On a robot's sliding carriage, the moving end of a cable chain needs a seat beside an upright steel post. The post is 4 mm thick, and its flat outer face is 50 mm wide; it runs from 41 mm below the chain's underside to well above it. The chain is 32 mm wide, and its centre line runs parallel to that face, 70 mm out. Its end tongue lies flat and takes two M4 screws from above, 16 mm apart across the chain and 41 mm along from the face's inner edge; the tongue ends at 53 mm. Allow 20 N in any direction for the filled chain under acceleration. One is needed for each of 200 robots a year.

This is a shelf on a post, so an angle bent once from 2 mm DC01 does it. The level leg reaches 86 mm from the post, just to the chain's far side. At 60 mm wide it runs 6 mm past the end of the tongue.

With 20 N at the chain's centre line, the bend sees about 20 x 68 = 1360 N mm. A section of 60 x 2 mm has a modulus of 40 mm³, which gives 34 MPa, and the leg gives way by about 0.3 mm. A rib isn't needed.

Two millimetres is too thin for an M4 thread, so the chain's two holes are 5.4 mm for nuts pressed in from below. The other leg hangs 36 mm down the post and has two 4.5 mm holes, 20 mm apart, for screws into the post's 4 mm wall.

Without these four holes the ear would hold neither chain nor post. Their places are counted from the ear's inner edge, which stands 1 mm before that of the post's face: the 5.4 mm pair at 42 mm, 62 and 78 mm out from the post, and the 4.5 mm pair at 10 and 30 mm, 24 mm below the ear's top.

The part in OpenSCAD (millimetres):

```openscad
// Runner chain ear. x runs out from the post's face, y along it from 1 mm before its inner edge, and z up from the chain's underside.

$fn = 96;
eps = 0.01;

SHEET = 2;
POST_T = 4;
SHELF_Z = 543;
RUNNER_LANE = 303;
POST_X = 229;
EAR_LOW = 695;
CHAIN_EAR_Y = [52, 112];
CROSS_CHAIN_W = 32;
CROSS_CHAIN_H = 25;
CROSS_CHAIN_R = 93;

CROSS_LOOP_Z = SHELF_Z + SHEET + CROSS_CHAIN_H / 2 + CROSS_CHAIN_R;
CHAIN_EAR_Z = CROSS_LOOP_Z + CROSS_CHAIN_R - CROSS_CHAIN_H / 2;

NUT_HOLE = 5.4;    // for a pressed-in M4 nut
SCREW_HOLE = 4.5;  // for an M4 screw to pass

function arc(centre, r, from, to) =
    let (steps = $fn / 4)
    [for (i = [0 : steps])
        let (a = from + (to - from) * i / steps)
        centre + r * [cos(a), sin(a)]];

// The section of a sheet bent down at the origin, with its thickness as the bend's inner radius.
module strip(length, low, t) {
    centre = [2 * t, -2 * t];
    polygon(concat(
        [[length, 0]],
        arc(centre, 2 * t, 90, 180),
        [[0, low], [t, low]],
        arc(centre, t, 180, 90),
        [[length, -t]]
    ));
}

module chain_ear(lane) {
    width = CHAIN_EAR_Y[1] - CHAIN_EAR_Y[0];
    translate([0, width, 0])
        rotate([90, 0, 0])
            linear_extrude(width)
                strip(lane + CROSS_CHAIN_W / 2 - POST_X - POST_T, EAR_LOW - CHAIN_EAR_Z, SHEET);
}

difference() {
    chain_ear(RUNNER_LANE);

    // for the chain's tongue
    for (x = [62, 78])
        translate([x, 42, -SHEET - eps])
            cylinder(d = NUT_HOLE, h = SHEET + 2 * eps);

    // for the screws into the post
    for (y = [10, 30])
        translate([-eps, y, -24])
            rotate([0, 90, 0])
                cylinder(d = SCREW_HOLE, h = SHEET + 2 * eps);
}
```
